- Fills the open upper corner of a cabinet's side skin, where three surfaces meet.
- The opening is a 45 × 45 mm square. Along two sides it meets folded edges of 1.5 mm steel, each 22 mm deep with a 12 mm outside radius.
- Behind, 22 mm in from the side face, it meets a skin that turns the cabinet's corner at 45 mm outside radius.
- All joints are permanent and must vanish under paint.
- Load: knocks from people and trolleys.
- 800 a year; the shop has no forming dies.

The surface curves in two directions, so it cannot be bent from sheet, and without dies it cannot be pressed. I mill it from S235 bar, which welds to the steel skins around it.

Outside it is a quarter disc of 45 mm radius and 22 mm height with its rim rounded at 12 mm. All three neighbours therefore run on without a step.

It is hollowed 18 mm deep from behind, which leaves a 4 mm face and 3 mm walls along the two straight sides. The curved wall is 6 mm, because the rounded rim cuts into it. At the bottom of the hollow 2 mm of steel remain there. With a 3 mm curved wall the hollow would break through the rounding. The hollow's upright corners have a 6 mm radius, so a 12 mm or smaller cutter can clear them.

The part in CadQuery (millimetres):

```python
"""Corner cap."""

import math

import cadquery as cq

EDGE_R, CORNER_R, RETURN = 12, 45, 22


def make_corner_cap():
    """Fills the corner between two returns of a side panel; it is hollowed from behind."""
    wall, floor = 3, 4
    cap = (
        cq.Workplane("XZ")
        .lineTo(CORNER_R, 0)
        .lineTo(CORNER_R, RETURN - EDGE_R)
        .tangentArcPoint((CORNER_R - EDGE_R, RETURN), relative=False)
        .lineTo(0, RETURN)
        .close()
        .revolve(90, (0, 0, 0), (0, 1, 0))
    )

    hollow_r = CORNER_R - 2 * wall
    reach = math.sqrt(hollow_r**2 - wall**2)
    middle = hollow_r * math.sqrt(0.5)
    hollow = (
        cq.Workplane("XY")
        .moveTo(wall, wall)
        .lineTo(reach, wall)
        .threePointArc((middle, middle), (wall, reach))
        .close()
        .extrude(RETURN - floor)
        .edges("|Z")
        .fillet(6)
    )
    return cap.cut(hollow)


result = make_corner_cap()
```
